Design the plate that closes the top of a rubber track's frame, ties its two side plates together and keeps rubble off the rollers. Positions count from the sprocket's axis, backward and up.

- The side plates stand 166 mm apart. The outer one's top corner is bevelled, from 91 mm high at 153 mm back to 116 mm high at 213 mm back.
- A cross web, 568 to 580 mm back, ends 96 mm up and carries this plate.
- The belt's guide lugs pass overhead with their tips 106 mm up.
- The idler, 128 mm in radius, has its axis 976 mm back and can recoil 40 mm toward the sprocket.

A slack belt may rest about 150 N on the plate. It gets wet and gritty. We build 300 a year.

Height is the tight dimension: 10 mm lie between the web and the passing lugs. A 6 mm plate leaves 4 mm of air and is ample for 150 N over a 166 mm span.

The width is the full 166 mm, so that both long edges can be welded to the side plates. The length is 655 mm, from 183 to 838 mm behind the sprocket. At the front end the bevelled side plate is 103.5 mm high and the roof's top 102 mm; further forward the roof would stand above that edge. At the rear, the recoiled idler still passes the corner with 9 mm to spare.

A plain rectangle of S355, laser-cut and painted after welding, does all of this without a bend or a hole.

CAD program (CadQuery, mm):

```python
"""Track frame roof. x runs backward and z up; the origin lies in the plate's middle plane, 498 behind the sprocket's axis and 99 above it."""

import cadquery as cq

FRAME_HALF = 83
FRAME_ROOF = 6
FRAME_FRONT = -345
ROOF_END = 340

roof_start = FRAME_FRONT + 30

result = (
    cq.Workplane("XY")
    .center((roof_start + ROOF_END) / 2, 0)
    .box(ROOF_END - roof_start, 2 * FRAME_HALF, FRAME_ROOF)
)
```
